- Clamps a pair of precision bearings on a tool spindle and must not work loose at 6,000 rpm.
- Datum: rear face of the bearing pair.
- Spindle thread: M35 x 1.5, from 2 to 12 mm behind the datum.
- It bears on an inner ring with a 35 bore; a face out of square would bend the shaft and spoil the runout.
- The spindle slides into its housing with this part already on. The space there is 50 across and 12 long.
- Axial load: 3,000 N of cutting thrust pushes the spindle in, towards its drive end. The spindle's shoulder in front of the bearings takes it, so this part carries the clamping alone.
- The fitter tightens it with a hook spanner in the open, and must be able to undo it at overhaul without harming the thread.
- Quantity: 1,000 a year.

A catalogue nut of 52 across will not enter a 50 mm space, so this one is made: 48 across and 11 long, leaving 1 mm all round.

It is turned from 42CrMo4 bought at 30 HRC, hard enough for the spanner slots and still easy to thread. The clamping face is then ground on a threaded arbor, which makes it square to the thread. That end tapers to 45, close to the inner ring.

Four slots, 6 wide and 3 deep, take the spanner. They stop 5 mm along and leave the clamping end whole. Two opposite radial M4 holes lie midway between slots. The wall there is 6.5 mm, just enough for a 2.5 mm brass pad and a 4 mm set screw. The pads grip the spindle's thread without bruising it, and opposite screws can be tightened evenly.

The model, in FreeCAD:

```python
"""Locknut. z = 0 is its spanner end; the clamping face, at z = 11, lies on the rear face of the bearing pair."""

import math

import FreeCAD as App
import Part
from FreeCAD import Vector

EDGE = 0.5
FRONT_ID = 35  # 7207
LAND_D = 45
LOCKNUT_D = 48
LOCKNUT_L = 11
LOCKNUT_SLOT_W, LOCKNUT_SLOT_DEPTH, LOCKNUT_SLOT_L, LOCK_Z, LOCK_ANGLES = 6, 3, 5, 5, (45, 225)
SET_M = 4
NOTCHES = 4
NOTCH_R = 1  # rounds the slots' inner corners, to ease the stress there

# The half section, with its chamfers cut
points = [
    Vector(FRONT_ID / 2, 0, 0),
    Vector(LOCKNUT_D / 2 - EDGE, 0, 0),
    Vector(LOCKNUT_D / 2, 0, EDGE),
    Vector(LOCKNUT_D / 2, 0, LOCKNUT_L - 2),
    Vector(LAND_D / 2, 0, LOCKNUT_L),
    Vector(FRONT_ID / 2, 0, LOCKNUT_L),
]
section = Part.Face(Part.makePolygon(points + points[:1]))
nut = section.revolve(Vector(0, 0, 0), Vector(0, 0, 1), 360)

# Spanner notches
notch = Part.makeBox(
    2 * LOCKNUT_SLOT_DEPTH,
    LOCKNUT_SLOT_W,
    LOCKNUT_SLOT_L,
    Vector(LOCKNUT_D / 2 - LOCKNUT_SLOT_DEPTH, -LOCKNUT_SLOT_W / 2, 0),
)
corners = [e for e in notch.Edges if e.BoundBox.ZLength > LOCKNUT_SLOT_L / 2]
notch = notch.makeFillet(NOTCH_R, corners)
for i in range(NOTCHES):
    nut = nut.cut(notch.rotated(Vector(0, 0, 0), Vector(0, 0, 1), i * 360 / NOTCHES))

# Set screw holes
for angle in LOCK_ANGLES:
    a = math.radians(angle)
    direction = Vector(math.cos(a), math.sin(a), 0)
    nut = nut.cut(Part.makeCylinder(SET_M / 2, LOCKNUT_D, Vector(0, 0, LOCK_Z), direction))

result = nut
Part.show(result)
```
